Twenty-seven of these sheets and one closing sheet make the 14 mm stator stack of a two-pole fan motor that turns clockwise, seen from the fan end. Datum: the shaft's axis, x towards the coil.

- Rotor: 29.9 mm across, up to 0.26 mm off centre.
- Coil bar, along y at x = 36.1: 14 wide, 39.66 long, ends of 14 mm radius. The stack must hold it unaided.
- Bobbin: 34.2 long in y, from x = 18.85; its rib stands at x = 43.4.
- Shading rings of 2 mm wire: legs at (12.6, 10.9) and (16.9, 12.7), and at (5.5, 16.0) and (17, 14.9); the same again turned by 180 degrees.
- M4 mounting screws at x = -11 and 14, y = ±24.
- Bracket collars of 5.46 mm at (0, ±24), which centre the rotor.
- Little flux may bypass the rotor.
- The sheets must hold together before they are clamped.
- Room: x from -20, 70 mm high.
- 27,000,000 a year.

The sheet carries alternating flux, so it is 0.5 mm coated electrical steel, M400-50A, from a progressive die.

The 30.5 mm bore leaves a 0.30 mm gap, just over the 0.26 mm error. The 5.5 mm collar holes are punched in the same stroke as the bore, which keeps the rotor centred. Bar seats 39.6 mm apart grip the bar by 0.06 mm, and their arcs locate it sideways. The 34.5 mm window clears the bobbin by 0.15 mm at each end.

Both poles stay joined in one sheet. Notches narrow the bridges beside the bore to 0.76 mm, so that they saturate and pass little flux. The rings' inner legs go through 2.7 mm slots, open to the bore by 0.8 mm slits; their outer legs lie in recesses of the window and of the opposite edge. The bore steps out to 16 mm radius under the leading tips. Nine interlocks, 0.4 mm deep, press each sheet into the next.

The model, in CadQuery:

```python
"""Core lamination."""

from math import cos, radians, sin
import cadquery as cq

SHEET = 0.5
LOCK_W, LOCK_LONG, LOCK_SHORT = 1.1, 4, 3  # interlocks
LOCK_H, LOCK_TIGHT = 0.4, 0.03  # their depth, and their press fit in the sheet behind
CORE_LEFT, CORE_RIGHT = 17, 42.7  # from the shaft's axis
POLE_HALF = 16.8  # to the coil window, and to the shallow step in the left edge
LIP_W, LIP_Y = 0.4, 19  # the legs flare at the bar's seats
CORE_H = 60.6
WINDOW_H = 34.5
CORNER_R, CORNER_STEP = 6, 0.4
BORE = 30.5
RELIEF_R, RELIEF_FROM, RELIEF_TO = 16, -36, -6  # wider air gap under the leading pole tips
NOTCH_W, NOTCH_AT = 2, (16.4, 4.5)  # saturating bridges
RECESS_X, RECESS_Y, RECESS_R = 15.4, 11.2, 1.4  # room for the rings' outer legs
SLOT_D, SLOT_R, SLIT_W = 2.7, 17, 0.8
SHORT_ANGLE = 40.5
LONG_ANGLE = 70
MOUNT_D, MOUNT_XS, MOUNT_PITCH = 4.5, (-11, 14), 48  # four M4 screws of the fan housing, on 48 x 25
SCREW_PITCH = 48
REGISTER_D = 5.5  # takes the brackets' collars; punched in one stroke with the bore
LOCK_PAIRS = [(-11, 18.5, LOCK_LONG, 0), (7, 24, LOCK_LONG, 90), (32, 24, LOCK_LONG, 90), (40.5, 21.8, LOCK_SHORT, -55)]
CORE_LOCKS = [(x, s * y, size, s * turn) for x, y, size, turn in LOCK_PAIRS for s in (1, -1)] + [(-14.3, 14, LOCK_SHORT, 90)]
BAR_W, BAR_L, BAR_END_R = 14, 39.6, 14
BAR_X = CORE_RIGHT + LIP_W - BAR_W / 2
BOTH = (1, -1)


def polar(radius, angle):
    return (radius * cos(radians(angle)), radius * sin(radians(angle)))


def plate(width, height, x=0):
    """A rectangle of sheet, centred on (x, 0)."""
    return cq.Workplane(origin=(x, 0, 0)).box(width, height, SHEET, centered=(True, True, False))


def bar_blank():
    slot = cq.Workplane(origin=(BAR_X, 0, 0)).slot2D(BAR_L, 2 * BAR_END_R, 90).extrude(SHEET)
    return slot.intersect(plate(BAR_W, 2 * BAR_L, BAR_X))


def core_blank():
    """The C without its holes: stepped corners, coil window, seats for the bar, notches and recesses."""
    reach = CORNER_R + CORNER_STEP
    middle, width = (CORE_RIGHT - CORE_LEFT) / 2, CORE_RIGHT + CORE_LEFT
    blank = (
        plate(width - 2 * CORNER_STEP, CORE_H - 2 * CORNER_STEP, middle)
        .edges("|Z")
        .fillet(CORNER_R)
        .union(plate(width, CORE_H - 2 * reach, middle))
        .union(plate(width - 2 * reach, CORE_H, middle))
        .union(plate(BAR_W, 2 * LIP_Y, BAR_X))
    )
    for s in BOTH:
        blank = blank.cut(plate(width, WINDOW_H, s * (POLE_HALF + width / 2)))

    notches = (
        cq.Workplane()
        .pushPoints([(s * (NOTCH_AT[0] + NOTCH_W / 2), s * NOTCH_AT[1]) for s in BOTH])
        .slot2D(2 * NOTCH_W, NOTCH_W)
        .extrude(SHEET)
    )
    recess_x, recess_y = RECESS_X + 2 * RECESS_R, (RECESS_Y + WINDOW_H / 2) / 2
    recesses = (
        cq.Workplane()
        .pushPoints([(s * recess_x, s * recess_y) for s in BOTH])
        .rect(4 * RECESS_R, WINDOW_H / 2 - RECESS_Y)
        .extrude(SHEET)
        .edges("|Z")
        .fillet(RECESS_R)
    )
    return blank.cut(bar_blank()).cut(notches).cut(recesses)


def core_bore():
    """The bore with its two reliefs and the slots of the four shading rings."""
    bore = cq.Workplane().circle(BORE / 2).extrude(SHEET)
    relief = (
        cq.Workplane()
        .lineTo(*polar(RELIEF_R, RELIEF_FROM))
        .threePointArc(polar(RELIEF_R, (RELIEF_FROM + RELIEF_TO) / 2), polar(RELIEF_R, RELIEF_TO))
        .close()
        .extrude(SHEET)
    )
    for turn in (0, 180):
        bore = bore.union(relief.rotate((0, 0, 0), (0, 0, 1), turn))
    for angle in (SHORT_ANGLE, LONG_ANGLE):
        slots = cq.Workplane().polarArray(SLOT_R, angle, 360, 2).circle(SLOT_D / 2).extrude(SHEET)
        slits = cq.Workplane().polarArray(SLOT_R - SLOT_D / 2, angle, 360, 2).rect(SLOT_D, SLIT_W).extrude(SHEET)
        bore = bore.union(slots).union(slits)
    return bore


def core_sheet():
    holes = (
        cq.Workplane()
        .pushPoints([(x, s * MOUNT_PITCH / 2) for x in MOUNT_XS for s in BOTH])
        .circle(MOUNT_D / 2)
        .pushPoints([(0, s * SCREW_PITCH / 2) for s in BOTH])
        .circle(REGISTER_D / 2)
        .extrude(SHEET)
    )
    return core_blank().cut(core_bore()).cut(holes)


def interlock(length):
    """A strip, cut along both sides and pushed down into the sheet behind."""
    end, flat = length / 2, length / 2 - LOCK_H
    under = [(-end, 0), (-flat, -LOCK_H), (flat, -LOCK_H), (end, 0)]
    return (
        cq.Workplane("XZ")
        .polyline(under + [(x, z + SHEET) for x, z in reversed(under)])
        .close()
        .extrude((LOCK_W + LOCK_TIGHT) / 2, both=True)
    )


sheet = core_sheet()
for x, y, length, turn in CORE_LOCKS:
    opening = plate(length, LOCK_W).rotate((0, 0, 0), (0, 0, 1), turn).translate((x, y, 0))
    lock = interlock(length).rotate((0, 0, 0), (0, 0, 1), turn).translate((x, y, 0))
    sheet = sheet.cut(opening).union(lock)

result = sheet
```
